Two bearings stand one above the other on a robot's lifting shaft, with a belt pulley between them. A part is needed to hold the upper bearing over the lower one, exactly in line.

Heights from the top of the lower bearing's flange:
- Lower bearing: flange Ø86; its ring, Ø66, rises to 4.
- Upper bearing: flange Ø86, underside at 43; its ring, Ø65.98, hangs down to 33.
- Six M4 screws on Ø75, first at 30°, pass from above through both flanges into the frame, tightened to 3 N·m.
- Pulley Ø60.9, from 11.5 to 29.5. Its endless belt, 16 wide with a back of 1.5, runs from 12.5 to 28.5 to a pulley of Ø29 whose axis is 154 away, at 180°.
- The pulley hangs from the upper bearing. This part goes over it from below, then the belt, and all are set down together on the lower bearing.
- Thrust: 870 N up or down.
- 400 a year.

Alignment decides the shape. One tube with a straight bore of 66.02 slips over both bearing rings, so a single cut puts them in line. It is turned from 6061-T6, 86 mm outside and 43 high, like the flanges it joins. Separate posts would need the alignment to be made by fitting.

The bore leaves about 1 mm outside the belt's back as it rounds the pulley. The belt leaves through two slots, 8 mm wide and 28 to each side of the axis. They are open at the bottom, since an endless belt can't be threaded through a closed hole. They end at height 31.5, so a full ring of 11.5 mm remains under the upper bearing.

Six 4.5 mm holes pass the screws, with about 3 mm of metal left beside the slots. The screws press with roughly 6 × 3.75 = 22.5 kN, or 11 MPa on some 2,050 mm² of wall, so the 870 N of thrust never opens the joint.

The part in FreeCAD (millimetres):

```python
"""Nut housing."""

import math
import FreeCAD as App
import Part
from FreeCAD import Vector

CLEAR = {3: 3.4, 4: 4.5, 5: 5.5, 6: 6.6, 8: 9, 10: 11}
LEAD_IN = 0.5


def ring_of(diameter, count, start=0):
    """Places on a bolt circle."""
    return [polar(diameter / 2, start + 360 * k / count) for k in range(count)]


def polar(radius, angle):
    return radius * math.cos(math.radians(angle)), radius * math.sin(math.radians(angle))


def both(size, middle=0):
    return middle - size, middle + size


FLOOR = 26.5
NUT_RING, NUT_FLANGE, NUT_SCREWS = 66, (86, 8), ring_of(75, 6, 30)
SCREW_NUT_FLANGE = 77.5
BELT_SLOT_Y, BELT_SLOT_WIDTH, BELT_SLOT_TOP = 28, 8, 66  # two, in the housing between the nuts' bearings


def broken(profile):
    """A turned outline of (diameter, z) or (diameter, z, chamfer) as plain corners in the XZ plane."""
    corners, out = [Vector(p[0] / 2, 0, p[1]) for p in profile], []
    for k, p in enumerate(profile):
        here, sides = corners[k], (corners[k - 1], corners[(k + 1) % len(corners)])
        out += [here + (other - here).normalize() * p[2] for other in sides] if len(p) > 2 else [here]
    return out


def turn(profile):
    """Revolves an outline about z."""
    points = broken(profile)
    section = Part.Face(Part.makePolygon(points + [points[0]]))
    return section.revolve(Vector(0, 0, 0), Vector(0, 0, 1), 360)


RING_SEAT_D = NUT_RING + 0.02
HOUSING_Z = FLOOR + NUT_FLANGE[1]
NUT_HOUSING = [(RING_SEAT_D, HOUSING_Z, LEAD_IN), (NUT_FLANGE[0], HOUSING_Z, 0.5), (NUT_FLANGE[0], SCREW_NUT_FLANGE, 0.5), (RING_SEAT_D, SCREW_NUT_FLANGE, LEAD_IN)]


def make_nut_housing():
    """One bore centres both nuts' bearings, and the wall carries the thrust straight into the floor. The belt leaves by two slots.
    Heights count from the frame's underside: the top of the lower bearing's flange is at z = 34.5."""
    housing = turn(NUT_HOUSING)
    holes = [Part.makeCylinder(CLEAR[4] / 2, SCREW_NUT_FLANGE - HOUSING_Z + 2, Vector(x, y, HOUSING_Z - 1)) for x, y in NUT_SCREWS]
    slots = [
        Part.makeBox(NUT_FLANGE[0], BELT_SLOT_WIDTH, BELT_SLOT_TOP, Vector(-NUT_FLANGE[0], y - BELT_SLOT_WIDTH / 2, 0))
        for y in both(BELT_SLOT_Y)
    ]
    return housing.cut(holes + slots).removeSplitter()


result = make_nut_housing()
Part.show(result)
```
